Each end of a folded steel box needs a wall that holds two cable clamps of trade size 1-1/4, which take 43.7 mm holes. The wall drops from the front into a gap 1 mm wide, between a lip on the box's back and two side flanges. The box is 195 wide inside with corner radii of 1, and its back is 1 thick. Measured from the middle of the back's outer face, rivets of 3.2 pass the flanges 88.5 to each side at height 103. The cables run to terminal groups 26.5 left and 58.5 right of the middle, at about height 95. A lid's skirt covers the outside from height 114 up, and the box's own edge is at 128.5. The box stands in a dry cabinet and isn't painted; 40,000 walls are needed a year.

The gap already holds the wall on both faces, so it can be a flat blank with no folds. One press stroke pierces and blanks it from 1 mm galvanised sheet, which fills the gap and needs no paint.

It is 193 wide, 1 clear of each side, and reaches from the back to the box's front edge. Corners of 1 follow the bends.

The cable holes can't lie level with the terminals: centred at 95, they would reach 116.9 and run under the lid's skirt. At 84 they end at 105.9, and the cable rises about 11 on its way in. They sit 20 left and 50 right of the middle, within 8.5 of their terminal groups, with 26.3 of steel between them.

Two 3.3 holes take the rivets. The same blank serves both ends of the box.

The model, in OpenSCAD:

```openscad
// End wall.

$fn = 96;

SHEET = 1;  // also the inside radius of every bend
BEND = 2 * SHEET;
BOX_W = 197;
BOX_D = 128.5;
CONDUIT_D = 43.7;  // trade size 1-1/4
CONDUITS = [[-20, 84], [50, 84]];
CORNER_X = 88.5;
CORNER_Z = 103;
RIVET_HOLE = 3.3;
CORNERS = [[-CORNER_X, CORNER_Z], [CORNER_X, CORNER_Z]];

// A rectangle with rounded corners, centred on the origin.
module rounded_rectangle(size, r) {
    offset(r = r)
        square([size[0] - 2 * r, size[1] - 2 * r], center = true);
}

// A circle at each spot.
module holes(spots, d) {
    for (spot = spots)
        translate(spot)
            circle(d = d);
}

linear_extrude(height = SHEET)
    difference() {
        translate([0, (BOX_D + SHEET) / 2])
            rounded_rectangle([BOX_W - 2 * BEND, BOX_D - SHEET], SHEET);
        holes(CONDUITS, CONDUIT_D);
        holes(CORNERS, RIVET_HOLE);
    }
```
